Users of a desktop engraver set the tool's height by turning the upright lead screw with their fingers. Design the handle for its top end. Heights are from the upper end of the belt pulley on that screw.

- The screw is 8 mm across and ends at +7.
- The pulley's hub is 16 mm across and reaches down to −8. It turns with the screw.
- The belt's upper edge is at −8.5 and must stay free.
- A fixed cover surrounds the place: its roof lies between −6 and −3 and has a 27 mm hole.
- Torque: up to 0.26 N m, if someone turns against the powered motor.
- It must come off so that the belt can be changed.
- Dry indoor use, dusty hands.
- Yearly need: 400.

Only 7 mm of screw stands above the pulley, too little for a comfortable grip. So the knob reaches down over the pulley's hub: a recess 17 mm across and 8 mm deep clears the 16 mm hub, and its floor stays 0.5 mm above the pulley. The lower edge then lies at −7.5, 1 mm above the belt.

The outside is 25 mm, which leaves 1 mm all round in the cover's hole. At that diameter 0.26 N m takes 0.26/0.0125 = 21 N at the fingertips. Knurling and seven ring grooves give grip; of the 17 mm length, 12.5 mm stand above the cover.

The 8 mm bore is blind and ends 15 mm from the lower edge, so 2 mm of metal closes the top over the screw's end. An M4 set screw 12 mm from the lower edge bears on the screw and sits above the cover, where a key can reach it.

It is turned from aluminium 6061-T6 and anodised black, so it doesn't mark the fingers.

CAD program (OpenSCAD, mm):

```openscad
// Z knob. Its lower edge lies on z = 0, and z is up; the pulley's upper end, from which the brief counts, is at z = 7.5.

$fn = 96;

bore_edge = 0.3;  // chamfer of small turned bores
knob_d = 25;
knob_l = 17;
knob_edge = 0.8;
knob_rings = 7;
knob_ring_pitch = 2;
knob_groove = [0.6, 0.4];  // width, depth
z_knob_recess = [17, 8];  // diameter, depth; it reaches over the pulley's hub
z_knob_bore_l = 15;
z_knob_screw = 12;
screw_d = 8;
eps = 0.01;

knob_ring_z = [for (k = [0 : knob_rings - 1])
    knob_l / 2 + (k - (knob_rings - 1) / 2) * knob_ring_pitch];


// Half section of the knob with ring grooves; its knurl isn't drawn.
module knob_profile() {
    r = knob_d / 2;
    difference() {
        polygon([
            [0, 0],
            [r - knob_edge, 0],
            [r, knob_edge],
            [r, knob_l - knob_edge],
            [r - knob_edge, knob_l],
            [0, knob_l]
        ]);
        for (z = knob_ring_z)
            translate([r, z])
                square([2 * knob_groove[1], knob_groove[0]], center = true);
        bore_profile();
    }
}


// Half section of the hub's recess and the screw's bore, with a chamfered mouth.
module bore_profile() {
    polygon([
        [-eps, -eps],
        [z_knob_recess[0] / 2, -eps],
        [z_knob_recess[0] / 2, z_knob_recess[1]],
        [screw_d / 2 + bore_edge, z_knob_recess[1]],
        [screw_d / 2, z_knob_recess[1] + bore_edge],
        [screw_d / 2, z_knob_bore_l],
        [-eps, z_knob_bore_l]
    ]);
}


difference() {
    rotate_extrude()
        knob_profile();
    // cross hole, on the +x side only
    translate([0, 0, z_knob_screw])
        rotate([0, 90, 0])
            cylinder(d = 4, h = knob_d);
}
```
